When a gas valve fires, its spool is thrown toward one end of its bore. This cover closes that end and stops it. Datum: the bore's axis, on the valve's flat.

- Flat: 18 mm wide, with a 12 mm bore in the middle and two M3 threads, 8 mm deep, at 9.5 mm either side.
- Screws: M3 x 12, button head.
- Return spring: 8.6 mm across, standing 4 mm below the flat; 28 N shut, 64 N open.
- Buffer: a polyurethane ring, 13.6 mm outside, 9 mm inside and 4 mm thick, flush with the flat and captive.
- The spool's blow through the buffer is estimated at up to 1.4 kN; gas then holds it there with 785 N.
- Air behind the piston must escape.
- 12 a year.

Spring and buffer share one round seat, 14 mm wide and 4 mm deep. It is wider than the 12 mm bore, so the buffer can't follow the spool out.

The seat sets the thickness. In 6 mm sheet it leaves a 2 mm floor, and M3 x 12 screws still engage by 6 mm, twice their diameter. I estimate 160 MPa in the blow against a yield of 193, so the margin is thin and the cover wants a firing test.

The outline, 28 x 17 mm with rounded corners, is laser-cut from 5052-H32. The flat-bottomed seat is then milled and the 3.4 mm screw holes drilled in one set-up, because only 0.8 mm of metal stands between them. That web carries little, since the screws only pull. A 3 mm hole in the middle lets the air out.

CAD program (OpenSCAD, mm):

```openscad
// Spool cover. Seats the spring and the spool's buffer, and vents the room behind the piston.
// Origin: on the bore's axis, on the valve's flat; z points away from the valve

$fn = 96;
eps = 0.01;

CLEAR_3 = 3.4;
SPRING_SEAT_D = 14;
SPRING_SEAT_DEEP = 4;
SPOOL_COVER = [28, 17, 6];
SPOOL_COVER_R = 2;
SPOOL_COVER_SCREW = 9.5;
SPOOL_COVER_VENT = 3;

module rounded_rectangle(x, y, r) {
    offset(r = r)
        square([x - 2 * r, y - 2 * r], center = true);
}

module cover() {
    difference() {
        linear_extrude(height = SPOOL_COVER[2])
            difference() {
                rounded_rectangle(SPOOL_COVER[0], SPOOL_COVER[1], SPOOL_COVER_R);
                circle(d = SPOOL_COVER_VENT);
                for (x = [-SPOOL_COVER_SCREW, SPOOL_COVER_SCREW])
                    translate([x, 0])
                        circle(d = CLEAR_3);
            }
        translate([0, 0, -eps])
            cylinder(d = SPRING_SEAT_D, h = SPRING_SEAT_DEEP + eps);
    }
}

cover();
```
